When our underwater vehicle noses into its dock, something other than the glass dome has to touch first. Two rails, one on each side of the bow, should do that and slide along the dock's steel guides. Two a year.

Stations run aft from the dome's tip, radii from the hull's axis. Each rail can be held by M6 threads in two frames, at stations 278 and 422, under steel bands 25 wide whose outsides lie at radius 121 and 135.5. Between them and the dome the nose swells from radius 82 at station 100 to 96 at 150 and 110.5 at 218.

A guide may press a rail's tip toward the axis with 51 N. Nothing may reach further than 175 mm from the vehicle's middle plane. Expect ice, grit and -2 °C water.

HDPE slides on steel without paint to lose, stays tough in the cold and barely weighs anything in water. I mill the rail from 20 mm plate.

The outer edge is one straight line, from radius 91.5 at the tip to 165 at the aft end, so a guide finds no step in the plastic. The round tip stands 29.5 ahead of the dome. The bar is 19 deep and passes half a millimetre over the nose at station 218. Pressed inward, it comes to rest there, so the bending is about 51 x 238 = 12 N m, or 10 MPa, well under HDPE's yield.

Two feet stand on the bands. The M6 screws go in from the outer edge through 13 mm counterbores, which leave 11.5 mm of plastic to clamp. At the fore foot that makes the counterbore 7.2 mm deep in its middle. A button head on its washer is 4.9 mm high, and though the edge slopes, the head's fore rim lies 1.9 mm under it. With 13.5 mm of plastic the counterbore would be only 5.2 mm deep and that rim would stand 0.1 mm proud, where the guide catches it. The screws have button heads, as a cap head is 2.7 mm higher and would stand out even from the deeper counterbore. The inner corners at the feet are rounded with 4.5 mm.

The model, in CadQuery:

```python
"""Bow rail."""

import cadquery as cq

FRAME_X = (278, 422)
BAND_R = (121, 135.5)
BAND_W = 25
BOW_RAIL_T, BOW_RAIL_W, BOW_RAIL_TIP, BOW_RAIL_END = 20, 19, (-20, 82), (434, 165)
M6_CLEARANCE, M6_BORE = 6.6, 13


def bow_rail_edge(x):
    """Radius of the bow rail's straight outer edge."""
    (x0, r0), (x1, r1) = BOW_RAIL_TIP, BOW_RAIL_END
    return r0 + BOW_RAIL_W / 2 + (x - x0) * (r1 - r0 - BOW_RAIL_W / 2) / (x1 - x0)


def inner(x, more=0):
    return (x, bow_rail_edge(x) - BOW_RAIL_W + more)


def bow_rail():
    """x along the hull, y out from its axis; a foot stands on each of the first two bands."""
    tip, end, foot = BOW_RAIL_TIP[0], BOW_RAIL_END[0], BAND_W / 2 - 4
    a, b = FRAME_X
    rounded = (a - foot - 5, a + foot + 4, b - foot - 2)
    return (
        cq.Workplane("XY")
        .moveTo(tip, bow_rail_edge(tip))
        .threePointArc((tip - BOW_RAIL_W / 2, bow_rail_edge(tip) - BOW_RAIL_W / 2), inner(tip))
        .polyline(
            [
                inner(a - 60),
                (a - foot - 5, BAND_R[0] + 2),
                (a - foot, BAND_R[0]),
                (a + foot, BAND_R[0]),
                inner(a + foot + 4, 1),
                inner(b - foot - 2),
                (b - foot, BAND_R[1]),
                (end - 1, BAND_R[1]),
                BOW_RAIL_END,
            ],
            includeCurrent=True,
        )
        .close()
        .extrude(BOW_RAIL_T)
        .edges("|Z")
        .filter(lambda e: any(abs(e.Center().x - x) < 0.1 for x in rounded))
        .fillet(4.5)
    )


RAIL_GRIP = 11.5  # plastic under the washers; it keeps the fore button head below the sloping edge

piece = bow_rail()
for x, r in zip(FRAME_X, BAND_R):
    mouth = (x, r + 35, BOW_RAIL_T / 2)
    shank = cq.Workplane("XZ", origin=mouth).circle(M6_CLEARANCE / 2).extrude(35 + 1)
    bore = cq.Workplane("XZ", origin=mouth).circle(M6_BORE / 2).extrude(35 - RAIL_GRIP)
    piece = piece.cut(shank).cut(bore)

result = piece
```
